In the hollow waist of a palletizing robot, a fixed tube must keep the cables away from a greased gear room. Heights are from the floor of a recess, 132 mm wide, in the base's central boss. Below that floor the boss has a 90 mm H7 bore, 25 mm deep. A gear with a 98 mm bore spins round the tube from 8.5 to 201 mm. The turret turns 160° either way at up to 148°/s, and its 90 mm lip seal runs on the tube from 206 to 218 mm. Above the seal the turret's opening is 100 mm wide. Push-in cable bushings for a 75 mm bore, 20 mm deep, line both ends. 200 are needed a year.

Seal and bushings set 90 mm outside and 75 inside, which leaves a 7.5 mm wall. I turn it from C45 tube. The lip moves at only 2.58 rad/s x 45 mm = 0.12 m/s, so I leave the surface unhardened.

The foot is 0.1 mm oversize over the upper 22 of the 24 mm that sit in the base, so the press fit holds the tube and closes the joint to grease. A collar, 94 mm across and 6 high, stops it on the boss. It stays 2.5 mm below the spinning gear and inside that gear's bore diameter.

The tube rises to 230 mm, 12 above the seal. Its top tapers by 2.3 mm a side over 5 mm, to lead the seal's lip on when the turret comes down. The taper starts at 85.4 mm, where seal handbooks ask for 85.5 or less on a 90 mm shaft. With only 1.5 mm a side it would start at 87, and the lip could catch on the end and be cut. It ends 7 mm above the seal. The foot has a similar lead for pressing, and both mouths are chamfered for the bushings.

The model, in FreeCAD:

```python
"""Cable tube, upright along Z. The floor of the base's recess lies at z = 190."""

import FreeCAD as App
import Part
from FreeCAD import Vector

TUBE_GRIP = 0.1
BASE_FLOOR = (175, 190)
TUBE_D = 90
TUBE_BORE = 75
TUBE_Z = (166, 420)

TUBE = ((TUBE_BORE / 2 + 2, TUBE_Z[0]), (TUBE_D / 2 - 1, TUBE_Z[0]), ((TUBE_D + TUBE_GRIP) / 2, TUBE_Z[0] + 2), ((TUBE_D + TUBE_GRIP) / 2, BASE_FLOOR[1]), (47, BASE_FLOOR[1]),
        (47, BASE_FLOOR[1] + 6),
        (TUBE_D / 2, BASE_FLOOR[1] + 6), (TUBE_D / 2, TUBE_Z[1] - 5), (TUBE_D / 2 - 2.3, TUBE_Z[1]),      # the taper leads the seal's lip on, from 85.4
        (TUBE_BORE / 2 + 2, TUBE_Z[1]), (TUBE_BORE / 2, TUBE_Z[1] - 2),
        (TUBE_BORE / 2, TUBE_Z[0] + 2))

outline = Part.makePolygon([Vector(x, 0, z) for x, z in TUBE + TUBE[:1]])
body = Part.Face(outline).revolve(Vector(0, 0, 0), Vector(0, 0, 1), 360)

result = body
Part.show(result)
```
